Roof, floor and sides of a heated vacuum chamber are 2.5 mm sheet of 304 stainless steel, too thin to stand the atmosphere alone. Two of these parts prop each wall from outside, running front to back.

- Walls are 280 or 300 mm wide inside. Stress in the sheet must stay below 118 MPa.
- Depths from the cabinet's front face: a frame round the mouth ends at 31 mm, the rear wall's inner face is at 268.
- A heating element 6.5 mm thick lies on each wall, with legs 21 and 63 mm from the wall's middle line. A bend joins these two legs behind the part, and its inner edge lies at 274 mm midway between them.
- Clamps over the element cover 0 to 27 and 57 to 111 mm from the middle line.
- Insulation rests 20 mm off the wall.
- Pressure 0.1 N/mm²; wall at 200 °C, 250 in a fault.
- 8,000 a year.

With its upright leg 47 to 50 mm from the middle line, each stiffener leaves no bay wider than 100 mm, even on the 300 mm walls. The sheet then sees 0.1 x 100² / (2 x 2.5²) = 80 MPa.

The part itself carries a strip about 100 mm wide, or 10 N/mm, and a moment of 10 x 237² / 8 = 70 N·m. A 20 x 20 x 3 angle on the toe of one leg puts its other leg 20 mm out, as far as the insulation permits, and the wall acts as the second flange. The upright leg fits between two heater legs. The outer one turns towards the middle and ends at 30 mm, 3 mm short of the clamp.

It is 237 mm long, from the mouth frame to the rear wall, and the heater's bend still passes behind it.

Eight thousand a year need only a square saw cut from stock angle. I use 304, as for the chamber, so that they expand together; stitch welds hold it.

The part in build123d (millimetres):

```python
"""Wall stiffener.

The wall's outside is at z = 0. x runs towards the wall's middle line and starts 50 mm from it.
y = 0 is at half length, 149.5 mm behind the cabinet's front face.
"""

from build123d import *

ANGLE = 20
ANGLE_T = 3
WALL_ANGLE_L = 237


def block(xs, ys, zs, mode=Mode.ADD):
    with Locations((min(xs), min(ys), min(zs))):
        Box(*(abs(b - a) for a, b in (xs, ys, zs)), align=Align.MIN, mode=mode)


def angle_bar(length):
    """Angle along y that stands on the toe of one leg."""
    block((0, ANGLE_T), (-length / 2, length / 2), (0, ANGLE))
    block((0, ANGLE), (-length / 2, length / 2), (ANGLE - ANGLE_T, ANGLE))


with BuildPart() as angle:
    angle_bar(WALL_ANGLE_L)

result = angle.part
```
